This is the middle housing of a 1.3 kW servo motor without a fan. It holds the stator, joins two end shields and passes about 135 W to the air. We need 5,000 a year.

Datum: shaft axis and front face, z to the rear, y up.
- Stator: 122.2 across, z = 28 to 98. It must hold 23.3 N m at 110 °C.
- Shield faces: z = 0 and 121. Their spigots are 7 long, 121.9 across in front and 119.9 behind, each with an O-ring.
- At each end: four M5 screws on a 133 circle at 30°, 120°, 210° and 300°, reaching up to 10 in; one 5 mm dowel on that circle at 60°, 8 deep.
- Connector box, 40 square, on a flat at y = 65: four M3 on a 27 square about z = 100.
- Under the box: a 15 × 10 lead opening at z = 108, and an M4 earth screw at x = 11.3, z = 100.5.

Coolant spray outside.

The section is the same from end to end, so I extrude it in 6063-T6. The cooling grooves and fine ribs then cost no machining.

The stator is held by shrinkage. The bore is 122, which gives 0.2 of interference. At 110 °C about 0.07 is left. With a wall near 3.5 that presses at 2.3 MPa and holds roughly 370 N m at a friction of 0.1. Heated to 170 °C, the bore grows 0.4 and slips over the core.

At z = 98 the bore steps down to 120, which stops the core. The two bores also locate the shields' spigots, and their chamfered mouths lead the O-rings in.

The section is 130 across its flats. Its arms, 79 wide, put metal round the M5 holes, with 3 between thread and bore. These threads are 13 deep. The top keeps a plain land 58 wide between its grooves, so the box's gasket has an even seat.

CAD program (build123d, mm):

```python
"""Frame."""

import math
from build123d import *

PITCH = {2: 0.4, 2.5: 0.45, 3: 0.5, 4: 0.7, 5: 0.8, 8: 1.25}  # ISO metric coarse
TAP_DRILL = {2: 1.6, 2.5: 2.05, 3: 2.5, 4: 3.3, 5: 4.2, 8: 6.8}
LEAD = 0.5
SQUARE = 130
FLANGE_T = 12
TIE_PCD = 133
TIE_ANGLE = 30
DOWEL_D, DOWEL_L, DOWEL_OUT, DOWEL_ANGLE = 5, 12, 4, 60
FRAME_AT, FRAME_L, ARM_W, CORNER_R = FLANGE_T, 121, 79, 64.5
TOP_GROOVES = [(35.5, 3, 3), (30.5, 3, 3)]  # from the middle, width, depth
SIDE_GROOVES = [(35.25, 3.5, 3), (29.25, 4.5, 3.5), (22.75, 4.5, 4), (16.25, 4.5, 2.5)]
NICK, NICK_PITCH, NICKS, BAND_NICKS, BAND_PITCH = 0.7, 1.8, 7, 8, 3  # fine ribbing
STATOR_SEAT_D, REAR_SEAT_D = 122, 120
TIE_THREAD = 13
WINDOW_W, WINDOW_L, WINDOW_R, WINDOW_AT = 15, 10, 3.5, 120  # for the phase leads
EARTH_X, EARTH_AT = -11.3, 112.5  # behind the core, where the wall is 6 thick
SHEET_T, SHEETS, CORE_AT = 0.5, 140, 40
CORE_L = SHEET_T * SHEETS
POWER_AT = 112
POWER = dict(thread=28.6, flange=35, holes=27, tail=25.4, pin=2.4, gasket=(38.5, 1.5, 1.15))  # MS3102A18-10P, 1 1/8-18 UNEF; gasket: width, free, squeezed
DOWN = (Align.CENTER, Align.CENTER, Align.MAX)


def polar(radius, angle):
    return radius * math.cos(math.radians(angle)), radius * math.sin(math.radians(angle))


def circle_of(pcd, count, first=0):
    return [polar(pcd / 2, first + k * 360 / count) for k in range(count)]


def corners(w, h):
    return [(w / 2, h / 2), (-w / 2, h / 2), (-w / 2, -h / 2), (w / 2, -h / 2)]


def section(*points):
    """Half section through the axis, from (diameter, z) points; a third number rounds that corner."""
    with BuildSketch(Plane.XZ) as half:
        with BuildLine():
            Polyline(*[(d / 2, z) for d, z, *_ in points], close=True)
        make_face()
        for d, z, radius in [corner for corner in points if len(corner) > 2]:
            fillet(half.vertices().sort_by_distance((d / 2, z, 0))[0], radius)
    return half.sketch


def drill_depth(size, thread):
    return thread + 2 * PITCH[size]


def tapped_hole(size, thread):
    """A blind tapped hole from z = 0 downward, with the tap drill's run-out and point."""
    core, depth = TAP_DRILL[size], drill_depth(size, thread)
    with BuildPart() as hole:
        revolve(section((0, 0), (size, 0), (size, -thread), (core, -thread), (core, -depth), (0, -depth - 0.3 * core)), Axis.Z)
    return hole.part


TIE_HOLES = circle_of(TIE_PCD, 4, TIE_ANGLE)
DOWEL_HOLE = polar(TIE_PCD / 2, DOWEL_ANGLE)
POWER_HOLES = corners(POWER["holes"], POWER["holes"])
LAND_W = 2 * TOP_GROOVES[-1][0] - TOP_GROOVES[-1][1]


def frame_outline(stock=0):
    """The extruded section, without its bore; stock lies on the top land."""
    half, arm = SQUARE / 2, ARM_W / 2
    with BuildSketch() as outline:
        Rectangle(SQUARE, ARM_W)
        Rectangle(ARM_W, SQUARE)
        Circle(CORNER_R)
        fillet(outline.vertices(), 0.8)
        for turn in (0, 90, 180, 270):
            with Locations(Rotation(0, 0, turn)):
                for middle, width, depth in TOP_GROOVES if turn == 0 else SIDE_GROOVES:
                    with Locations((middle, half), (-middle, half)):
                        RectangleRounded(width, 2 * depth, 1, mode=Mode.SUBTRACT)
                with Locations((arm, half - 4 * NICK_PITCH), (-arm, half - 4 * NICK_PITCH)), GridLocations(0, NICK_PITCH, 1, NICKS):
                    Rectangle(NICK, NICK, rotation=45, mode=Mode.SUBTRACT)
                step = math.degrees(NICK_PITCH / CORNER_R)
                with PolarLocations(CORNER_R, NICKS, 45 - step * (NICKS - 1) / 2, step * NICKS):
                    Rectangle(NICK, NICK, rotation=45, mode=Mode.SUBTRACT)
                if turn:
                    with Locations((0, half)), GridLocations(BAND_PITCH, 0, BAND_NICKS, 1):
                        Rectangle(NICK, NICK, rotation=45, mode=Mode.SUBTRACT)
        if stock:
            with Locations((0, half)):
                Rectangle(LAND_W, 2 * stock)
    return outline.sketch


CORE_STOP = CORE_AT + CORE_L - FRAME_AT
FRAME_BORE = [(STATOR_SEAT_D + 2 * LEAD, 0), (STATOR_SEAT_D, 2 * LEAD), (STATOR_SEAT_D, CORE_STOP), (REAR_SEAT_D, CORE_STOP), (REAR_SEAT_D, FRAME_L - 2 * LEAD), (REAR_SEAT_D + 2 * LEAD, FRAME_L)]

top = Plane(origin=(0, SQUARE / 2, -FRAME_AT), x_dir=(-1, 0, 0), z_dir=(0, 1, 0))
with BuildPart() as frame:
    extrude(frame_outline(), FRAME_L)
    revolve(section((0, 0), *FRAME_BORE, (0, FRAME_L)), Axis.Z, mode=Mode.SUBTRACT)
    for z, flip in ((0, 180), (FRAME_L, 0)):
        with Locations(*[Location((x, y, z), (flip, 0, 0)) for x, y in TIE_HOLES]):
            add(tapped_hole(5, TIE_THREAD), mode=Mode.SUBTRACT)
        with Locations(Location((*DOWEL_HOLE, z), (flip, 0, 0))):
            Cylinder(DOWEL_D / 2, DOWEL_L - DOWEL_OUT, align=DOWN, mode=Mode.SUBTRACT)
    with BuildSketch(top):
        with Locations((0, WINDOW_AT)):
            RectangleRounded(WINDOW_W, WINDOW_L, WINDOW_R)
        with Locations((0, POWER_AT)), Locations(*POWER_HOLES):
            Circle(3 / 2)
        with Locations((EARTH_X, EARTH_AT)):
            Circle(4 / 2)
    extrude(amount=-10, mode=Mode.SUBTRACT)

result = frame.part
```
